- Closes the right rear corner of an indoor robot and holds a tail lamp.
- Datum: the robot's middle on the floor; x backward, y to the right, z up, in mm.
- Middle cover: joins at y 180. It has 8.3 mm peg holes, 6.5 deep, at z 190, 290 and 400, centred 11 mm inside the surface; the outer two are slots.
- Side panel's edge (x, z): (378, 356), (345, 308), (372, 245), (352, 185). Above z 356 it runs straight up at x 378, where the deck ends too. Gap: 0.6 mm.
- Body: about 253 in half width at z 312, rounding into the rear face.
- Wheel opening: radius 150 about x 235, z 110.
- Lens: 3 mm thick, flush, from y 205 outward, between x 346 (at the side panel's edge) and 410 and z 215 and 338. Behind it sits an LED lamp, 12 mm across, at y 247, z 285.
- Load: a 100 N push at the outer edge. No other support.
- Disinfectant fog. 50 a year.

The corner hangs from one joint, so I start there. A 100 N push acts some 75 mm outside it: 7.5 N m. With the wall doubled to 6 mm along the joint, about 270 mm high, the stress there is 7.5 N m / (270 × 6² / 6 mm³) = 4.6 MPa, which a structural glue can carry. Just outside the doubling, 6.5 N m on the 3 mm wall gives 6.5 N m / (270 × 3² / 6 mm³) = 16 MPa, which nylon stands.

Three pegs, 8 mm across and 5 mm long, locate the part while the glue sets. Each stands on a 14 mm boss, because the skin alone is too thin to root it.

Elsewhere the skin is 3 mm, except round the lamp, where it is 6 mm again. The lens then lies in a pocket 3 mm deep, and a 3 mm floor remains to glue it to. A 12.1 mm hole in that floor holds the lamp.

Powder printing makes these two thicknesses on a double curve without a tool. The part is filled and painted.

The part in CadQuery (millimetres):

```python
"""Tail corner right. Drawn with x forward and y to the left, so the brief's x and y are negative here."""

import math
import cadquery as cq

WALL = 3
SEAM = 0.6
DECK_FLAT = 120
SILL_Z = 50
BODY_ROWS = [
    (-440, 205, 238, 310, 214, 402, 25, 414), (-390, 227, 253, 312, 226, 408, 25, 422), (-340, 242, 261, 314, 231, 415, 25, 430),
    (-280, 250, 265.3, 317, 232, 424, 25, 440), (-200, 251, 266.2, 322, 231, 434, 25, 451), (-100, 251, 266.6, 328, 229, 445, 25, 460),
    (0, 251, 266.9, 334, 228, 452, 22, 462), (100, 251, 267.2, 339, 227, 455, 18, 462), (200, 251, 267.4, 343, 225, 456, 13, 462),
    (265, 247, 267, 346, 220, 455, 11, 462), (315, 227, 263, 348, 213, 454, 10, 462), (355, 198, 252, 349, 206, 453, 10, 462), (415, 146, 226, 350, 197, 449, 10, 457)]
END_Y = (0, 100, 160, 200, 230, 255, 280)
TAIL_ROWS = [
    (120, 388, 387, 383, 375, 362, 345, 320), (165, 412, 411, 407, 399, 386, 368, 342), (215, 424, 423, 419, 411, 398, 380, 354),
    (270, 416, 415, 411, 402, 387, 367, 341), (318, 405, 404, 400, 391, 376, 355, 329), (355, 413, 412, 409, 402, 390, 372, 348),
    (392, 424, 423, 421, 417, 408, 394, 373), (420, 416, 415, 413, 409, 400, 386, 365), (450, 388, 387, 385, 381, 372, 358, 337)]
PANEL_END = -378
ARCH = (-235, 110, 150)  # x, z, radius
DOOR_END = [(PANEL_END, 356), (-345, 308, 6), (-372, 245), (-352, 185)]
FASCIA_HALF = 180
TAIL_LAMP, TAIL_BOTTOM = [(-330, 308), (-366, 338), (-386, 312), (-410, 215), (-398, 215), (-372, 240)], 145
LAMP_D = 12
TAIL_LAMP_AT = (247, 285)
SEAM_PEGS = (290, 190, 400)
PEG_D = 8
PEG_BOSS = 14


def block(x0, x1, y0, y1, z0, z1):
    return cq.Solid.makeBox(x1 - x0, y1 - y0, z1 - z0, cq.Vector(x0, y0, z0))


def outline(plane, origin, points):
    """A closed wire through (u, v) or (u, v, corner radius)."""
    spots = []
    for k, (u, v, *r) in enumerate(points):
        p = cq.Vector(u, v)
        if not r or not r[0]:
            spots.append([p])
            continue
        a, b = ((cq.Vector(*points[i % len(points)][:2]) - p).normalized() for i in (k - 1, k + 1))
        half = math.acos(a.dot(b)) / 2
        spots.append([p + a * (r[0] / math.tan(half)), p + (a + b).normalized() * (r[0] / math.sin(half) - r[0]), p + b * (r[0] / math.tan(half))])
    wire = cq.Workplane(plane, origin=origin).moveTo(spots[0][0].x, spots[0][0].y)
    for here, then in zip(spots, spots[1:] + spots[:1]):
        if len(here) == 3:
            wire = wire.threePointArc(here[1], here[2])
        if (here[-1] - then[0]).Length > 1e-6:
            wire = wire.lineTo(then[0].x, then[0].y)
    return wire.close()


def both_sides(half):
    """The whole of an outline that is given for u > 0."""
    return half + [(-u, *rest) for u, *rest in half[::-1]]


def grown(points, by):
    """An anticlockwise outline moved outward; by has one distance for each side."""
    out = []
    for k, (u, v, *r) in enumerate(points):
        p = cq.Vector(u, v)
        a = (p - cq.Vector(*points[k - 1][:2])).normalized()
        b = (cq.Vector(*points[(k + 1) % len(points)][:2]) - p).normalized()
        turn = a.cross(b).z
        q = p + (a * by[k] - b * by[k - 1]) * (1 / turn)
        out.append((q.x, q.y, max(r[0] + math.copysign(1, turn) * (by[k] + by[k - 1]) / 2, 0) if r and r[0] else 0))
    return out


def slope(rows, k, i):
    a, b = rows[max(k - 1, 0)], rows[min(k + 1, len(rows) - 1)]
    return (b[i] - a[i]) / (b[0] - a[0])


def even(rows, count):
    """Rows at even steps, on curves that pass through the given ones and never overshoot them."""
    def rate(k, i):
        sides = [(rows[j + 1][i] - rows[j][i]) / (rows[j + 1][0] - rows[j][0]) for j in (k - 1, k) if 0 <= j < len(rows) - 1]
        return 2 * sides[0] * sides[-1] / (sides[0] + sides[-1]) if sides[0] * sides[-1] > 0 else 0

    out = []
    for n in range(count + 1):
        place = rows[0][0] + (rows[-1][0] - rows[0][0]) * n / count
        k = max(j for j in range(len(rows) - 1) if rows[j][0] <= place)
        h = rows[k + 1][0] - rows[k][0]
        t = (place - rows[k][0]) / h
        out.append((place, *(a + (b - a) * t * t * (3 - 2 * t) + h * t * (1 - t) * (rate(k, i) * (1 - t) - rate(k + 1, i) * t) for i, (a, b) in enumerate(zip(rows[k], rows[k + 1])) if i)))
    return out


def flanks(inset=0):
    """Flanks, shoulders and deck as one long body, inset under the skin."""
    wires, given = [], even(BODY_ROWS, 19)
    for k, (x, sill, wide, crease, top, high, r, deck) in enumerate(given):
        half = [(sill, SILL_Z), (wide, crease), (top, high, r), (DECK_FLAT, deck, 250)]
        lean = [(slope(given, k, 1) + slope(given, k, 2)) / 2, (slope(given, k, 2) + slope(given, k, 4)) / 2, slope(given, k, 5), slope(given, k, 7)]
        by = [-inset * math.hypot(1, s) for s in lean]
        wires.append(outline("YZ", (x, 0, 0), grown(both_sides(half), by + by[2::-1] + [inset])).val())
    return cq.Solid.makeLoft(wires)


def beyond(inset=0):
    """All that lies behind the tail."""
    wires = []
    heights = [row[0] for row in TAIL_ROWS]
    for j in range(1 - len(END_Y), len(END_Y)):
        y, points = math.copysign(END_Y[abs(j)], j), []
        for k, row in enumerate(TAIL_ROWS):
            across = slope(list(zip(END_Y, row[1:])), abs(j), 1) if j else 0
            points.append((-(row[1 + abs(j)] - inset * math.hypot(1, across, slope(TAIL_ROWS, k, 1 + abs(j)))), row[0]))
        wires.append(
            cq.Workplane("XZ", origin=(0, y, 0))
            .spline(points, parameters=heights)
            .lineTo(-480, heights[-1])
            .lineTo(-480, heights[0])
            .close()
            .val()
        )
    return cq.Solid.makeLoft(wires)


def hull(inset=0):
    zone = block(-470, inset - 240, -290, 290, 135 - inset, 474)
    return flanks(inset).intersect(zone).cut(beyond(inset))


def facing(body, y, z):
    """Where a line from behind first meets a body: a plane there, with z pointing out."""
    inside = cq.Edge.makeLine(cq.Vector(-480, y, z), cq.Vector(-250, y, z)).intersect(body)
    hit = min(inside.Vertices(), key=lambda v: v.X)
    point = cq.Vector(hit.X, y, z)
    normal = min(body.Faces(), key=lambda f: f.distance(hit)).normalAt(point)
    return cq.Plane(origin=point, normal=normal if normal.x < 0 else normal * -1)


outer, middle, inner = hull(), hull(WALL), hull(2 * WALL)

# the skin, twice as thick along the seam and around the lamp
thick = [
    block(-475, -235, -FASCIA_HALF - 10, -FASCIA_HALF + 10, 130, 470),
    block(-475, -235, -295, -198, 205, 348),
]
skin = outer.cut(inner).cut(middle.cut(*thick))

# open bottom and wheel arch
x, z, r = ARCH
arch = cq.Workplane("XZ", origin=(x, -215, z)).circle(r).extrude(83).val()
skin = skin.cut(block(-490, -230, -298, 298, 120, TAIL_BOTTOM), arch)

# the corner between the door panel and the fascia
corner = outline(
    "XZ",
    (0, -FASCIA_HALF, 0),
    [(-480, 100), (-330, 100), *((u - SEAM, *rest) for u, *rest in DOOR_END[::-1]), (PANEL_END - SEAM, 480), (-480, 480)],
).extrude(116).val()
skin = max(skin.intersect(corner).Solids(), key=lambda s: s.Volume())

# lamp recess
lamp = outline("XZ", (0, -205, 0), TAIL_LAMP).extrude(95).val().cut(middle)

# pegs that cross the seam beside the corner
seam_spots = [(facing(outer, -FASCIA_HALF, height).origin.x + 11, height) for height in SEAM_PEGS]
seam = cq.Workplane("XZ", origin=(0, -FASCIA_HALF, 0)).pushPoints(seam_spots)
bosses = seam.circle(PEG_BOSS / 2).extrude(8)
pegs = (
    cq.Workplane("XZ", origin=(0, -FASCIA_HALF, 0))
    .pushPoints(seam_spots)
    .circle(PEG_D / 2)
    .extrude(-5)
)

lamp_hole = (
    cq.Workplane(facing(outer, -TAIL_LAMP_AT[0], TAIL_LAMP_AT[1]))
    .circle((LAMP_D + 0.1) / 2)
    .extrude(-12)
)

result = cq.Workplane(obj=skin).cut(lamp).union(bosses).union(pegs).cut(lamp_hole)
```
